When a delivery robot has no power, staff open a pair of locked doors with a key. The key turns a 6 mm square steel spindle by 90°. You design the piece on the spindle that draws both latch bolts at once. 400 a year.

Look from the doors, with the spindle's axis as datum; it turns anticlockwise.
- The right bolt's tail lies 16.5 to 21.5 mm to the right. Its underside is 4 mm above the axis, and must be lifted 8 mm.
- The left tail is the same, turned by 180°: its upper face, 4 mm below, must go down 8.
- The tails stick out 10 mm behind two latch cases, which stand 25 mm apart.
- The piece sits 2.5 mm behind these cases. The spindle can float 2.3 mm further back.

Each bolt resists with up to 10 N. At rest nothing may touch the tails. The piece must never slip forward between the cases.

One flat piece with two opposite ends does it, since the bolts move in opposite directions. I laser cut it from 3 mm S235, which welds to the spindle and is zinc plated with it.

At the end of the turn, each end's middle must lie 19 mm out and 8 mm along the bolt's travel. That is a radius of √(19² + 8²) = 20.6 mm. With ends 8 mm wide, the rounded tip then stands 12 mm from the axis line: the tail's 4 plus its stroke of 8. Turned back by 90°, both ends lie well clear of the tails.

The 30 mm hub is wider than the 25 mm between the cases, so the cam cannot get between them. It still clears the tails by about 2 mm.

A square hole of 6.2 mm sets the angle on the spindle only to within 1.9°. Welded 1.9° short, the cam would lift the tails 0.65 mm less than the 8 they need. So before welding, turn it anticlockwise on the spindle, seen from the doors, until the play is taken up; the bolts are then fully drawn just before the key's turn ends. With full float the cam reaches 7.8 mm behind the cases, still within the tails' 10.

The model, in OpenSCAD:

```openscad
// Release cam. At the end of the key's turn, its two ends have drawn the bolts of both doors by their tails. Its hub is too wide to get between the latch cases.

$fn = 96;

TUBE = 25;
LATCH = [13, 58, 73];
LATCH_STROKE = 8;
LATCH_X = (TUBE + LATCH[0]) / 2;
SPINDLE_S = 6;
CAM_W = 8;
CAM_T = 3;
CAM_HUB_D = 30;
KEY_TURN = 90;

module cam() {
    translate([0, 0, -CAM_T])
        linear_extrude(height = CAM_T)
            difference() {
                union() {
                    rotate(-KEY_TURN)
                        hull()
                            for (s = [-1, 1])
                                translate([s * LATCH_X, s * LATCH_STROKE])
                                    circle(d = CAM_W);
                    circle(d = CAM_HUB_D);
                }
                square(SPINDLE_S + 0.2, center = true);
            }
}

cam();
```
